Near the end of its stroke a pneumatic piston swallows a fixed 10 mm spigot, whose tip tapers to 7.4 mm. Air enters and leaves the cylinder through the spigot's 5 mm bore. From then on, the air outside the spigot must be trapped; it can reach about 25 bar. When the piston sets off again, supply air comes out of the spigot's tip into the piston's closed socket, and from there it must pass freely the other way, back along the outside of the spigot, through at least 20 mm², although the spigot is still inside.

Design one loose part that does both. It lives in a recess of the piston, 15 mm in diameter and 4.4 mm long, with a 12 mm opening at each end. The spigot and the trapped air come from the outer end. It is pushed in by hand through the outer opening. Greased air, up to 60 °C. We need 20,000 a year.

A ring that floats can be its own check valve. Going in, spigot and trapped air push its flat heel onto the recess's inner face, and it shuts. On the return, supply air lifts it off.

The heel is 13.8 mm across and 1.5 mm thick, so it overlaps the 12 mm opening by 0.9 mm all round. From it a lip, 0.9 mm thick at its edge, narrows to 9.6 mm and grips the 10 mm spigot by 0.2 mm on each side. The tapered tip opens it gently.

Four lugs, 1.5 mm thick, reach 3.8 mm from the heel's face. In the 4.4 mm recess that allows 0.6 mm of lift, and 0.6 × π × 12, a good 22 mm², opens under the heel. Air goes on round the rim and out between the lugs.

The material is NBR at 90 Shore A: soft enough to fold through the opening, hard enough for 25 bar. It is compression-moulded and parted at the heel's rim, with one pin for the whole bore.

The part in build123d (millimetres):

```python
"""Cushion seal. A floating check valve. The entering spigot and the trapped air push its heel shut on the recess's floor; on the return, supply air
and the spigot push it 0.6 away onto its lugs, and 22 mm2 stand open round it."""

from build123d import *

CUSHION_PRELOAD = 0.2
SPIGOT_D = 10
LIP_T = 0.9
CUSHION_SEAL_D, CUSHION_SEAL_H, HEEL_T, LUG_H, LUG_D = 13.8, 3, 1.5, 3.8, 1.5
ABOVE = (Align.CENTER, Align.CENTER, Align.MIN)


def outline(points, mode=Mode.ADD):
    """A polygon in the open sketch, whichever way round its corners are listed."""
    turn = sum(a[0] * b[1] - a[1] * b[0] for a, b in zip(points, [*points[1:], points[0]]))
    Polygon(*(points if turn > 0 else points[::-1]), align=None, mode=mode)


bore, lip = SPIGOT_D / 2 + 0.3, SPIGOT_D / 2 - CUSHION_PRELOAD
with BuildPart() as seal:
    with BuildSketch(Plane.XZ):
        outline([(bore, 0), (CUSHION_SEAL_D / 2, 0), (CUSHION_SEAL_D / 2, HEEL_T), (lip + LIP_T + 0.3, HEEL_T), (lip + LIP_T, CUSHION_SEAL_H),
                 (lip, CUSHION_SEAL_H)])
    revolve(axis=Axis.Z)
    with PolarLocations((CUSHION_SEAL_D - LUG_D) / 2 - 0.05, 4):
        Cylinder(LUG_D / 2, LUG_H, align=ABOVE)

result = seal.part
```
